Two of these tubes, end to end, form the insulating wall of a vacuum interrupter; with three interrupters per breaker that makes 12,000 a year.

The stack is 140.5 mm high between the end caps, including a 0.5 mm copper ring between the tubes. Each end cap is a thin metal cup whose rim, 83 mm outside and 1 mm thick, is brazed to the tube's end. The copper ring is brazed to the other end and carries a metal shield inside, 74 mm across at its widest, which must not touch the tube.

The wall holds a hard vacuum for life against the atmosphere, and together the two tubes stand 75 kV impulse. Silicone and epoxy are later moulded round them; that leaves 90 mm for the outside diameter. Brazing takes place in a vacuum furnace.

Alumina is tight to vacuum, insulates, and survives the brazing furnace. It is pressed and turned while soft, then fired. Firing shrinks it unevenly, so the shape is a plain ring and only the two ends are ground. Glaze covers the outside, and the ends are metallised for the braze.

The length follows from the stack: (140.5 - 0.5) / 2 = 70 mm.

The bore is 78 mm, which leaves 2 mm round the shield. With a 5 mm wall the outside is 88 mm. The cap's rim, from 81 to 83 mm, then stands well inside the end face, with room for a braze fillet on both sides. Air pressure stresses the wall by only 0.1 x 44 / 5 = 0.9 MPa; the thickness serves the brazed joint and handling.

Chamfers of 0.4 mm protect the edges from chipping.

CAD program (build123d, mm):

```python
"""Envelope. One of two alumina tubes. Only their ground ends are brazed."""

from build123d import *

BOTTLE_D = 88
ENVELOPE_L = 70
ENVELOPE_T = 5
CUT = Mode.SUBTRACT
UP = (Align.CENTER, Align.CENTER, Align.MIN)


def disc(d, start, end, *places, mode=Mode.ADD, on=Plane.XY):
    with Locations(*[on.location * Pos(u, v, start) for u, v in places or [(0, 0)]]):
        Cylinder(d / 2, end - start, align=UP, mode=mode)


def drill(d, *places, on=Plane.XY):
    disc(d, -700, 700, *places, mode=CUT, on=on)


with BuildPart() as part:
    disc(BOTTLE_D, 0, ENVELOPE_L)
    drill(BOTTLE_D - 2 * ENVELOPE_T)
    chamfer(part.edges().filter_by(GeomType.CIRCLE), 0.4)

result = part.part
```
